Design the ball that joins a wiper lever to its link.

- Lever: 5 mm steel, 22 mm wide. The ball's centre stands 9 mm in front of its face.
- Socket: plastic, with a 12.15 mm spherical seat and an 11.55 mm lip that snaps over the ball. Its flat roof is 3.3 mm above the ball's centre, and grease must fit under it.
- Tilt: the socket leans up to 8 degrees.
- Boot: its lip rubs on the lever's face, 18 mm inside and 21 mm outside.
- Behind the lever, the frame passes about 6 mm away.
- Load: sideways at the ball, 280 N at each wipe and 1650 N with a frozen blade.
- The stud must never work loose. Two per linkage, 100,000 a year.

The stud has to fix itself in a plain hole and keep a smooth ball, so it is headed from C10C, a soft steel that rivets well, then turned at the neck and plated.

The ball is 12 mm, which leaves 0.15 mm of play in the seat. Its top is cut flat 2.5 mm above the centre and leaves 0.8 mm for grease under the roof. The neck is 8.5 mm, with 1.2 mm fillets.

A 14 mm collar, 1.5 mm thick, sits on the lever inside the boot's 18 mm lip. The 9.2 mm shank goes through the lever and is riveted to a 13 mm head, 2 mm thick, which keeps 4 mm from the frame. The shank at the lever's face is the most loaded section: 1650 N x 9 mm gives 194 MPa, if the collar takes none of it.

CAD program (FreeCAD, mm):

```python
"""Ball stud."""

import math

import FreeCAD as App
import Part
from FreeCAD import Vector

LEVER_T = 5
BALL_D = 12
BALL_TOP = 2.5
BALL_H = 9
NECK_D = 8.5
NECK_R = 1.2
RIVET_HEAD_T = 2
SINGLE = dict(seat=(14, 1.5), rivet=9.2, head=13, grip=LEVER_T, balls=[(BALL_H, BALL_D, NECK_D)])  # balls: height, diameter, neck below it

stud = SINGLE

grip, shank, head = stud["grip"], stud["rivet"] / 2, stud["head"] / 2
foot = -grip - RIVET_HEAD_T
head_r = 1

seat_d, seat_t = stud["seat"]
z, d, neck_d = stud["balls"][0]
ball, neck = d / 2, neck_d / 2
top_r = math.sqrt(ball**2 - BALL_TOP**2)  # flat on top of the ball

# Centre of the fillet between neck and ball, and where it touches the ball
fillet_x = neck + NECK_R
fillet_drop = math.sqrt((ball + NECK_R) ** 2 - fillet_x**2)
ratio = ball / (ball + NECK_R)
touch = Vector(fillet_x * ratio, 0, z - fillet_drop * ratio)

# Midpoints of the three fillet arcs
c45 = math.sqrt(0.5)
half = math.atan2(fillet_drop, fillet_x) / 2
head_mid = Vector(head - head_r + head_r * c45, 0, foot + head_r - head_r * c45)
seat_mid = Vector(fillet_x - NECK_R * c45, 0, seat_t + NECK_R - NECK_R * c45)
ball_mid = Vector(fillet_x - NECK_R * math.cos(half), 0, z - fillet_drop + NECK_R * math.sin(half))

# rivet
rivet_foot = Part.makePolygon([Vector(0, 0, foot), Vector(head - head_r, 0, foot)])
head_arc = Part.Arc(Vector(head - head_r, 0, foot), head_mid, Vector(head, 0, foot + head_r))
rivet_and_seat = Part.makePolygon([
    Vector(head, 0, foot + head_r),
    Vector(head, 0, -grip),
    Vector(shank, 0, -grip),
    Vector(shank, 0, 0),
    # seat
    Vector(seat_d / 2, 0, 0),
    Vector(seat_d / 2, 0, seat_t),
    Vector(fillet_x, 0, seat_t),
])
# neck
seat_arc = Part.Arc(Vector(fillet_x, 0, seat_t), seat_mid, Vector(neck, 0, seat_t + NECK_R))
neck_line = Part.makePolygon([Vector(neck, 0, seat_t + NECK_R), Vector(neck, 0, z - fillet_drop)])
neck_arc = Part.Arc(Vector(neck, 0, z - fillet_drop), ball_mid, touch)
# ball
ball_arc = Part.Arc(touch, Vector(ball, 0, z), Vector(top_r, 0, z + BALL_TOP))
top_and_axis = Part.makePolygon([
    Vector(top_r, 0, z + BALL_TOP),
    Vector(0, 0, z + BALL_TOP),
    Vector(0, 0, foot),
])

profile = Part.Wire(
    rivet_foot.Edges
    + [head_arc.toShape()]
    + rivet_and_seat.Edges
    + [seat_arc.toShape()]
    + neck_line.Edges
    + [neck_arc.toShape(), ball_arc.toShape()]
    + top_and_axis.Edges
)
result = Part.Face(profile).revolve(Vector(0, 0, 0), Vector(0, 0, 1), 360)
Part.show(result)
```
